Soft band that ties the actuators and air manifold of a powered glove to a right hand. 20,000 a year.

Datum: the band's outer face on the hand's back; X toward the little finger, Y to the fingertips.

- Hand 33 mm deep over the band; radii are those of its outer face. Thumb side turns down at a line through (−23, 14.5), leaning 35° outward: R9 for 80°, 16.4 flat, R8 for 100°.
- Little-finger side turns at a line through (24, 29), leaning 8° outward: R15 for 6°, 11 flat, R6 for 84°, 16 flat, then R13 for 90°.
- Finger panel: joined along Y 59, from X −41 to 20.
- Actuator roots: index at (−27.5, 25), turned 6°; middle at (−11.5, 30), turned −1.5°; ring at (6.5, 30), turned −6°; little finger in the middle of the 11 mm flat, at the turn line's start; thumb 4 mm past its R9 turn, 22° off that line. Thumb and little-finger cloths join 29 mm ahead of their roots.
- Heater lead: 4 mm neck at (−3.5, 15).
- Wrist edge near Y 4.
- Closed one-handed; holds a 20 N tug.

A closed sleeve would be hard to pull over a stiff hand, so the wrap is one open band that closes on the palm, away from the actuators. It is die-cut from 2 mm loop-faced neoprene. The loop face lets a hook fastener grip wherever the band ends on a given hand.

The thumb end passes round the thumb's side and lies on the palm. The other end comes round the little finger's side and crosses over it as a tab 44 mm wide. They overlap by 38 mm, which is room for a fastener and for different hands. The band is narrowest where it comes round the thumb's side, at 26 mm; a 20 N tug over 26 × 2 mm is only 0.38 MPa.

The upper edge follows the seams: straight at Y 59 along the finger panel, and 29 mm ahead of the thumb's and little finger's roots. Every actuator tail thus has wrap beneath it. The pattern is laid out through the turns at both sides, so one flat blank gives these edges. A 4 mm hole passes the heater's lead.

CAD program (CadQuery, mm):

```python
"""Wrist wrap."""

import math
import cadquery as cq

PITCH = 17
COLLAR_L = 6
INLET_L = 15
WRAP_T = 2
HOOK_T = 1.2
PAD_BOOT_AT = (-3.5, 15)
HAND_DEPTH, WRIST_Y = 33, 4
THUMB_W = 24
THUMB_LEAN, THUMB_ROLL, THUMB_PITCH = 35, 80, 22
LITTLE_LEAN, LITTLE_ROLL = -8, 6
BACK_W = 20
BACK_SEAM_Y = 59
GROMMET_D = 4


def sin(degrees):
    return math.sin(math.radians(degrees))


def cos(degrees):
    return math.cos(math.radians(degrees))


def pos(x, y, z=0):
    return cq.Location(cq.Vector(x, y, z))


def turn(axis, degrees):
    return cq.Location(cq.Vector(0, 0, 0), cq.Vector(*axis), degrees)


def spot(frame, x=0, y=0, z=0):
    return cq.Vector(*(frame * pos(x, y, z)).toTuple()[0])


def way(frame, x=0, y=0, z=0):
    return spot(frame, x, y, z) - spot(frame)


def plan(frame, x=0, y=0):
    return spot(frame, x, y).toTuple()[:2]


def run(start, heading, thickness, *legs):
    """Parallel rolls, each (angle, radius of the face, flat that follows); angle and radius are negative where a roll turns up."""
    frame, rolls = pos(*start) * turn((0, 0, 1), heading), []
    for angle, radius, flat in legs:
        width = math.radians(angle) * (radius - thickness / 2)
        rolls.append((frame, angle, radius, width))
        frame = frame * pos(width + flat, 0)
    return rolls


def past(rolls):
    """Where the flat cloth beyond these rolls comes to lie."""
    place = pos(0, 0)
    for frame, angle, radius, width in rolls:
        place = place * frame * pos(0, 0, -radius) * turn((0, 1, 0), angle) * pos(-width, 0, radius) * frame.inverse
    return place


def unrolled(rolls, x, y):
    """The point of the flat pattern that lies under (x, y) once it is past these rolls, which turn it by 180 degrees in all."""
    return plan(past(rolls).inverse, x, y)


def edge_of(rolls, *ys):
    """Points of an outline that crosses rolls: one at the first and one at the last line of each."""
    lines = [(frame, x) for frame, angle, radius, width in rolls for x in (0, width)]
    return [plan(frame, x, y) for (frame, x), y in zip(lines, ys)]


def between(faces, frame, x0, x1, reach=400):
    corners = [spot(frame, x, y) for x, y in ((x0, -reach), (x1, -reach), (x1, reach), (x0, reach))]
    strip = cq.Face.makeFromWires(cq.Wire.makePolygon(corners, close=True))
    return [part for face in faces for part in face.intersect(strip).Faces() if part.Area() > 0.01]


def curved(zone, roll, thickness):
    """A part of the pattern that lies in a roll, lofted round it from corner to corner."""
    frame, angle, radius, width = roll
    zone = zone.moved(frame.inverse)
    rim = []
    for edge in zone.Edges():
        points = edge.positions([k / 200 for k in range(201)])
        rim += zip(points, points[1:])
    corners = sorted(v.X for v in zone.Vertices())
    for x0, x1 in [(a, b) for a, b in zip(corners, corners[1:]) if b - a > 0.01]:
        steps, sections = max(4, round(abs(angle) * (x1 - x0) / width / 12)), []
        for x in [x0 + (x1 - x0) * k / steps for k in range(steps + 1)]:
            near = min(max(x, x0 + 1e-4), x1 - 1e-4)
            ys = [a.y + (b.y - a.y) * (near - a.x) / (b.x - a.x) for a, b in rim if min(a.x, b.x) <= near < max(a.x, b.x)]
            place = frame * pos(0, 0, -radius) * turn((0, 1, 0), angle * x / width) * pos(0, 0, radius)
            section = ((min(ys), 0), (max(ys), 0), (max(ys), -thickness), (min(ys), -thickness))
            sections.append(cq.Wire.makePolygon([spot(place, 0, y, z) for y, z in section], close=True))
        yield cq.Solid.makeLoft(sections)


def rounded_outline(*corners):
    """A face through corners (x, y) or (x, y, radius)."""
    corners = [c for c, d in zip(corners, corners[1:] + corners[:1]) if math.dist(c[:2], d[:2]) > 0.001]
    outline = cq.Face.makeFromWires(cq.Wire.makePolygon([cq.Vector(*c[:2]) for c in corners], close=True))
    for x, y, radius in [c for c in corners if len(c) == 3]:
        corner = min(outline.Vertices(), key=lambda v: math.dist((v.X, v.Y), (x, y)))
        outline = outline.fillet2D(radius, [corner])
    return outline


def seat(k):
    """How far the k-th collar on an actuator stands ahead of its root; the cloths of thumb and little finger join at the first."""
    return INLET_L + k * PITCH - COLLAR_L / 2


THUMB_R, THENAR_R, LITTLE_R, EDGE_R, HEEL_R, LITTLE_FLAT, THUMB_SET = 9, 8, 15, 6, 13, 11, 4
THUMB_FLAT = (HAND_DEPTH - THUMB_R * (1 - cos(THUMB_ROLL)) - THENAR_R * (1 + cos(THUMB_ROLL))) / sin(THUMB_ROLL)
EDGE_FLAT = HAND_DEPTH + HOOK_T + WRAP_T - LITTLE_R * (1 - cos(LITTLE_ROLL)) - LITTLE_FLAT * sin(LITTLE_ROLL) - EDGE_R * cos(LITTLE_ROLL) - HEEL_R
THUMB_SIDE = run((-23, 14.5), 180 + THUMB_LEAN, WRAP_T, (THUMB_ROLL, THUMB_R, THUMB_FLAT), (180 - THUMB_ROLL, THENAR_R, 0))
LITTLE_SIDE = run((24, 29), LITTLE_LEAN, WRAP_T, (LITTLE_ROLL, LITTLE_R, LITTLE_FLAT), (90 - LITTLE_ROLL, EDGE_R, EDGE_FLAT), (90, HEEL_R, 0))
THUMB_FRAME, _, _, THUMB_ROLL_W = THUMB_SIDE[0]
DIGITS = {
    "thumb": THUMB_FRAME * pos(THUMB_ROLL_W + THUMB_SET, 0) * turn((0, 0, 1), 180 + THUMB_PITCH),
    "index": pos(-27.5, 25) * turn((0, 0, 1), 6),
    "ring": pos(6.5, 30) * turn((0, 0, 1), -6),
}


def finger_edge(name, side, y):
    """The point on one edge of a finger's back that lies at this y of the hand."""
    flat = DIGITS[name]
    return plan(flat, side * BACK_W / 2, (y - spot(flat, side * BACK_W / 2).y) / way(flat, 0, 1).y)


WRAP_TAB = [(-24, WRIST_Y - 2, 17), (-24, 46, 22)]  # the corners of its free end, as it lies on the palm
BACK_SEAM = [finger_edge("ring", 1, BACK_SEAM_Y), finger_edge("index", -1, BACK_SEAM_Y)]


def cut_wrist_wrap():
    """One band round the hand: its thumb end lies on the palm."""
    thumb_end = [unrolled(THUMB_SIDE, -30, 33), (*unrolled(THUMB_SIDE, -20, 45), 10), (*unrolled(THUMB_SIDE, 14, 48), 8),
                 (*unrolled(THUMB_SIDE, 14, WRIST_Y + 4), 8)]
    tab = [(*unrolled(LITTLE_SIDE, x, y), radius) for x, y, radius in ((6, WRIST_Y, 30), *WRAP_TAB, (4, 47, 30))]
    top = seat(1)
    outline = rounded_outline(
        *edge_of(LITTLE_SIDE, -23, -21.5, -15, -11, -11, -18), *tab, *edge_of(LITTLE_SIDE, top, top, top, top, top, top - 5)[::-1],
        *BACK_SEAM, plan(DIGITS["index"], -BACK_W / 2, seat(2)), *edge_of(THUMB_SIDE[:1], -56, -51),
        *[plan(DIGITS["thumb"], THUMB_W / 2 + 0.3, y) for y in (44, top)],
        *edge_of(THUMB_SIDE[1:], -(top - (THUMB_FLAT - THUMB_SET) * sin(THUMB_PITCH)) / cos(THUMB_PITCH), -20), *thumb_end,
        *edge_of(THUMB_SIDE, 11, 6, 4, 7)[::-1])
    grommet = cq.Wire.makeCircle(GROMMET_D / 2, cq.Vector(*PAD_BOOT_AT), cq.Vector(0, 0, 1))
    return outline.cut(cq.Face.makeFromWires(grommet)).Faces()


def flat_parts(faces, place):
    return [cq.Solid.extrudeLinear(face, cq.Vector(0, 0, -WRAP_T)).moved(place) for face in faces]


middle, solids = cut_wrist_wrap(), []
for rolls in (LITTLE_SIDE, THUMB_SIDE):
    start = rolls[0][0]
    rest, middle = between(middle, start, 0, 400), between(middle, start, -400, 0)
    for k, roll in enumerate(rolls):
        frame, angle, radius, width = roll
        if k:
            solids += flat_parts(between(rest, frame, -400, 0), past(rolls[:k]))
        solids += [arc.moved(past(rolls[:k])) for zone in between(rest, frame, 0, width) for arc in curved(zone, roll, WRAP_T)]
        rest = between(rest, frame, width, 400)
    solids += flat_parts(rest, past(rolls))
first, *others = flat_parts(middle, pos(0, 0)) + solids

result = cq.Workplane(obj=first.fuse(*others, glue=True, tol=0.002).clean())
```
